- The axle lets the levelled wrist of a small robot turn between the two plates of its forearm.
- Each plate holds a ball bearing with an 8 mm bore, 3.5 mm wide. The bearings' middles are 33.5 mm apart.
- Stacked on the axle from end to end: shim, bearing, spacer, a 6 mm wrist lever, spacer, bearing, shim. The stack measures 39.0 mm.
- The whole stack must be clamped tight, so that lever, inner rings and axle turn as one.
- The lever's middle is 8 mm from the nearer bearing's middle. When someone lifts the robot by its tool, up to 400 N reach the axle through the lever, on a line 14 mm from that bearing's middle.
- It must come apart again for a bearing change.
- Indoors, without oiling; 300 a year.

A plain bar does this job if its ends are right. The axle is 38.6 mm long, 0.4 mm shorter than the stack. Flanged M5 screws in both ends then bear on the shims and squeeze the stack. An axle as long as the stack could stop the screws first and leave the lever loose.

Both ends are tapped M5, 11 mm deep, so either side can be opened.

The diameter is 7.98 mm, a sliding fit in the bearings and the lever. The far bearing takes 400 N × 14 / 33.5 = 167 N, and 22.5 mm from it, at the lever's face, that makes 3.8 N m. Beside the core hole of the thread this is some 80 MPa, a third of what stainless 303 stands.

303 cuts cleanly and needs no plating on the running fit. The axle is turned against the tailstock to stay straight, with 0.3 mm chamfers so that the bearings slide on.

The part in OpenSCAD (millimetres):

```openscad
// Wrist axle.

$fn = 96;

PITCH = [[2, 0.4], [2.5, 0.45], [3, 0.5], [4, 0.7], [5, 0.8]];
LEAD = 0.3;
FIT = 0.02;
DEEP = [[3, 8], [4, 10], [5, 11]];
FORE_X = 15;
BIG = [8, 12, 3.5, 13.6, 0.8];
SHIM_T = 1;
AXLE = 8;
AXLE_SHORT = 0.4;
WRIST_HEAD_X = FORE_X + BIG[2] + SHIM_T;
WRIST_AXLE = 2 * WRIST_HEAD_X - AXLE_SHORT;

length = WRIST_AXLE;
lower_thread = 5;
eps = 0.01;

// A blind hole with its drill point, down from z = 0.
module drilled(d, depth, point = 140) {
    rotate_extrude()
        polygon([
            [0, eps],
            [0, -depth - d / 2 * tan(90 - point / 2)],
            [d / 2, -depth],
            [d / 2, eps]
        ]);
}

// A blind thread with the core hole that runs on below it.
module tapped(d) {
    depth = lookup(d, DEEP);
    pitch = lookup(d, PITCH);
    drilled(d - pitch, depth + 2.5 * pitch);
    translate([0, 0, -depth])
        cylinder(d = d, h = depth + eps);
}

module chamfered_rod(r, h, c) {
    rotate_extrude()
        polygon([
            [0, -h / 2],
            [r - c, -h / 2],
            [r, -h / 2 + c],
            [r, h / 2 - c],
            [r - c, h / 2],
            [0, h / 2]
        ]);
}

difference() {
    chamfered_rod((AXLE - FIT) / 2, length, LEAD);
    translate([0, 0, length / 2])
        tapped(5);
    translate([0, 0, -length / 2])
        rotate([180, 0, 0])
            tapped(lower_thread);
}
```
